The bumper of a small driverless cart is a bought hollow rubber profile that switches when touched. It needs a holder on the cart's end panel.

- Rubber: 390 long and 28 high. Its foot is a T, 23.6 high and 3 thick, on a neck 15.6 high and 2 long. The rubber's shoulder must sit 10 off the panel.
- End caps lap 5 mm over rubber and holder together, on an outline 28 high.
- Panel: upright 1.5 mm steel, 48 high, flat for 175 each side of the centreline and curving away beyond. Four M4 clinch nuts behind it take the holder's screws, 50 and 150 each side of the centreline and 15 above the panel's lower edge, level with the bumper's mid-height.
- The switch lead leaves the rubber's back 72 to the right of the centreline, as one faces the bumper, and 4 above mid-height, through a grommet for a 6 mm hole.
- The cart can push with 270 N against something at any point along the bumper.
- A torn rubber must be replaceable with the holder in place.

Indoor use, in plain view. Yearly need: 400.

A T-shaped foot calls for a C-shaped channel, and such rails are sold with the rubber. I saw one to 390 mm, drill it and powder coat it black. It is 6063-T6 aluminium, 28 high and 10 deep, with 2 mm walls and a 16 mm mouth for the 15.6 mm neck.

The channel is 6 mm deep inside and the foot takes 3. The other 3 mm hold the heads of M4 button screws, 2.2 mm high, so the rail is screwed on from the front and the rubber covers the screws. The foot can be rolled out again without loosening the rail.

It has four 4.5 mm holes, 100 mm apart. Past the panel's flat part the last 20 mm stand free. A push of 270 N on the tip gives 5.4 N m there, or about 28 MPa, which this alloy bears easily. The lead has its own 6 mm hole between two screws.

The part in build123d (millimetres):

```python
"""Edge rail. y points away from the panel and z up, so -x is on the right as one faces the bumper."""

from build123d import *

CLEAR = {3: 3.4, 4: 4.5, 5: 5.5, 6: 6.6, 8: 9}  # clearance holes, ISO 273 medium
EDGE_L = 390
EDGE_H = 28
EDGE_RAIL_D = 10
EDGE_RAIL_WALL = 2
EDGE_RAIL_MOUTH = 16
EDGE_SCREW_X, EDGE_LEAD, EDGE_HOLE = (-150, -50, 50, 150), (-72, 4), 6


def edge_rail_outline():
    """A C rail, as (outward, up)."""
    half, wall, mouth = EDGE_H / 2, EDGE_RAIL_WALL, EDGE_RAIL_MOUTH / 2
    upper = [(0, half), (EDGE_RAIL_D, half), (EDGE_RAIL_D, mouth), (EDGE_RAIL_D - wall, mouth), (EDGE_RAIL_D - wall, half - wall), (wall, half - wall)]
    return [(u, -v) for u, v in upper] + upper[::-1]


with BuildPart() as rail:
    with BuildSketch(Plane.YZ):
        Polygon(*edge_rail_outline(), align=None)
    extrude(amount=EDGE_L / 2, both=True)
    with BuildSketch(Plane.XZ):
        with Locations([(x, 0) for x in EDGE_SCREW_X]):
            Circle(CLEAR[4] / 2)
        with Locations(EDGE_LEAD):
            Circle(EDGE_HOLE / 2)
    extrude(amount=-EDGE_RAIL_WALL, mode=Mode.SUBTRACT)

result = rail.part
```
